In a freezer's refrigerant circuit, liquid from a separator must be throttled into the cold end of a heat exchanger. This part is that throttle and the line between them.

Measure from the separator's outlet hole, on its underside: x right, y back, z up, in mm.

1. The outlet is a vertical hole, 2.2 in diameter and 12 long.
2. The exchanger's end piece has a 2.2 hole along x in its left face, at x -62, y 5, z 1083. Its wall is 8 thick.
3. Behind that wall the passage is a ring between a 6 tube and a 13 bore. A return tube opens into it from 13 to 23 from the face, and the exchanger proper starts at 42. The liquid must be released between the two.
4. A 10 tube rises at x -44, and a 6 line passes below at z -45. The 6 tube of item 3 also runs out of the left face, at y 0, z 1083, to x -87. It ends in a plug, 10 in diameter, that reaches x -93.
5. Flow: 1.2 g/s of liquid at 16 bar.
6. Both end pieces are copper and already fixed when this part goes in. It is then buried in foam at down to -60 °C.
7. 400 a year.

The flow calls for a very fine bore, and the joints are to copper, so the part is copper capillary tube, 2 mm outside and 0.6 mm inside, about 1.25 m long. That it passes 1.2 g/s is an estimate to be tested.

It starts 8 mm above the separator's end piece, drops to z -24 and turns left. It then rises at x -72, 22 mm clear of the 10 mm tube, and turns into the exchanger, 1 mm behind the 6 mm tube that runs out of it. All bends have a 10 mm radius.

The last bend begins exactly at the end piece's face, so it acts as a depth stop. The mouth lies 30 mm in: 7 mm past the return opening and 12 mm before the exchanger.

To feed that end in, the 1.1 m leg is sprung 30 mm aside, and eased 1 mm back to pass the plug. The stress is 3 × 120,000 × 30 × 1 / 1107² = 9 MPa, so it springs back.

The part in CadQuery (millimetres):

```python
"""First capillary. The brief's datum, the outlet hole on the separator's underside, is at x -130, y 905, z -633 here."""

import cadquery as cq

CAPILLARY = (2, 0.7, 10)
VESSEL_L = 150
SOCKET = 8
JET_AT = 30
JET_Y = 5
PACK_X = -130
PACK_Y = 905
PASSES = 10
PASS_PITCH = 90
COLD_X, COLD_Z = PACK_X - 62, 450  # the left face of the exchanger's end piece, and the height of its axis
WARM_Z = COLD_Z - (PASSES - 1) * PASS_PITCH - 97  # the underside of the exchanger's other end piece, above the separator
VESSEL_Z = WARM_Z - 22 - VESSEL_L


def in_pack(*corners):
    return [(x, PACK_Y, z) for x, z in corners]


JET_BEND = COLD_X - CAPILLARY[2]  # the capillary's last bend begins at the end piece's left face, and is its depth stop
FIRST_CAPILLARY = [*in_pack((PACK_X, VESSEL_Z + 2 * SOCKET), (PACK_X, VESSEL_Z - 28)),
                   *[(x, PACK_Y + JET_Y, z) for x, z in ((JET_BEND, VESSEL_Z - 28), (JET_BEND, COLD_Z), (COLD_X + JET_AT, COLD_Z))]]

d, wall, radius = CAPILLARY
path = cq.Wire.makePolygon([cq.Vector(*p) for p in FIRST_CAPILLARY]).fillet(radius)
result = (
    cq.Workplane(cq.Plane(origin=FIRST_CAPILLARY[0], xDir=(1, 0, 0), normal=(0, 0, -1)))
    .circle(d / 2)
    .circle(d / 2 - wall)
    .sweep(path)
)
```
